For the flywheel of a diesel engine that an electric starter cranks:

- Seat: the flywheel has a cylinder 456.35 in diameter and 22 wide, with a shoulder at the end away from the starter.
- Starter pinion: 12 teeth, module 4, 20 degrees, its axis 272 from the flywheel's. It slides in from the open side and overlaps the seat's width by 20.
- The pinion's teeth are already thinned by 0.6; backlash should total about 0.8.
- A speed sensor's tip stands at a radius of 252.7 and counts the teeth.
- Stalled starter: 150 N m at the pinion. Running speed: 1,500 rpm.
- The teeth meet at random when the pinion is pushed in. The pinion's are pointed at their leading ends, which turns it into a gap.
- 200 a year.

The centre distance settles the teeth: 2 × 272 / 4 − 12 = 124. Their tips lie at a radius of 252, which leaves the sensor 0.7. I turn the ring from a rolled C45 blank, hob it, and harden only the teeth by induction, so the rim stays tough.

A stalled starter pushes with 150 / 0.024 = 6,250 N, about 175 MPa at a tooth's root over the 20 of overlap. The bore is 456, so the ring goes on hot with 0.35 of interference. That stretches it to about 160 MPa and grips several times the stall torque, with no bolts or welds.

Each tooth's tip is bevelled by 3 on the side where the pinion enters, to help it in. That lowers the teeth's ends to a radius of 249, but the pinion's tips reach in to 244, so a tooth can still land on a flat end. The pinion's points then turn it into the gap; where a point lands squarely on the flat, the starter has to turn before the pinion drops in. Thinning the teeth by 0.2 completes the backlash.

CAD program (build123d, mm):

```python
"""Ring gear."""

from math import acos, cos, degrees, radians, sin, tan
from build123d import *

GEAR_MODULE = 4
RING_TEETH = 124
RING_X = (516, 538)
RING_BORE = 456
PINION_ANGLE = 215
RING_THINNING = 0.2
TOOTH_LEAD = 3
ADD = Mode.ADD
CUT = Mode.SUBTRACT


def polar(radius, angle):
    return radius * cos(radians(angle)), radius * sin(radians(angle))


def bent_line(points, radii, closed=False):
    """Straights through the points, with a tangent arc at each corner that has a radius."""
    points, corners, edges = [Vector(p) for p in points], [], []
    for k, (corner, radius) in enumerate(zip(points, radii)):
        if radius and (closed or 0 < k < len(points) - 1):
            back, on = (points[k - 1] - corner).normalized(), (points[(k + 1) % len(points)] - corner).normalized()
            half = acos(back.dot(on)) / 2
            corners.append((corner + back * (radius / tan(half)), corner + (back + on).normalized() * (radius / sin(half) - radius), corner + on * (radius / tan(half))))
        else:
            corners.append((corner,))
    for k, corner in enumerate(corners):
        if len(corner) == 3:
            edges.append(Edge.make_three_point_arc(*corner))
        following = corners[(k + 1) % len(corners)][0]
        if (closed or k < len(corners) - 1) and (following - corner[-1]).length > 1e-6:
            edges.append(Edge.make_line(corner[-1], following))
    return Wire(edges)


def outline(corners, radius=0):
    """A closed outline through corners (u, v) or (u, v, radius)."""
    return bent_line([c[:2] for c in corners], [c[2] if len(c) > 2 else radius for c in corners], closed=True)


def circle(d, u=0, v=0):
    return Wire.make_circle(d / 2, Plane(origin=(u, v, 0)))


def prism(axis, shape, start, end, mode=ADD, holes=()):
    """Extrudes an outline along X (drawn in y, z), Y (x, z) or Z (x, y)."""
    plane, way = {"X": (Plane.YZ, Vector(1, 0, 0)), "Y": (Plane.XZ, Vector(0, 1, 0)), "Z": (Plane.XY, Vector(0, 0, 1))}[axis]
    sketch = Face(shape if isinstance(shape, Wire) else outline(shape), list(holes))
    add(Solid.extrude(Pos(way * start) * plane.location * sketch, way * (end - start)), mode=mode)


def turned(axis, profile, at=(0, 0), mode=ADD):
    """Revolves corners (radius, along) or (radius, along, fillet) about an axis through the point."""
    frame = {"X": Pos(0, *at) * Rot(0, 90, 0), "Y": Pos(at[0], 0, at[1]) * Rot(-90, 0, 0), "Z": Pos(*at, 0)}[axis]
    add(frame * Solid.revolve(Plane.XZ.location * Face(outline(profile)), 360, Axis.Z), mode=mode)


def gear_outline(teeth, module, phase=0, backlash=0.3):
    """Involute teeth of 20 degrees, the first with its middle at the phase angle."""
    pitch = module * teeth / 2
    base, tip, root = pitch * cos(radians(20)), pitch + module, pitch - 1.25 * module
    involute = lambda r: degrees(tan(acos(base / r)) - acos(base / r))
    half = lambda r: 90 / teeth - degrees(backlash / 2 / pitch) + involute(pitch) - involute(max(r, base))
    flank, edges = (max(base, root), (max(base, root) + tip) / 2, tip), []
    for middle in [phase + 360 * k / teeth for k in range(teeth)]:
        for hand in (-1, 1):
            edges.append(Edge.make_three_point_arc(*[polar(r, middle + hand * half(r)) for r in flank]))
            if base > root:
                edges.append(Edge.make_line(*[polar(r, middle + hand * half(r)) for r in (root, base)]))
        edges.append(Edge.make_three_point_arc(*[polar(tip, middle + k * half(tip)) for k in (-1, 0, 1)]))
        edges.append(Edge.make_three_point_arc(*[polar(root, middle + a) for a in (half(root), 180 / teeth, 360 / teeth - half(root))]))
    return Wire(edges)


def tooth_bevel(teeth, face, inward):
    tip = GEAR_MODULE * (teeth + 2) / 2 + 1
    return [(tip - TOOTH_LEAD - 1, face), (tip, face), (tip, face + inward * (TOOTH_LEAD + 1))]


with BuildPart() as ring:
    prism("X", gear_outline(RING_TEETH, GEAR_MODULE, PINION_ANGLE + 180 / RING_TEETH, RING_THINNING), 0, RING_X[1] - RING_X[0], holes=[circle(RING_BORE)])
    turned("X", tooth_bevel(RING_TEETH, 0, 1), mode=CUT)

result = ring.part
```
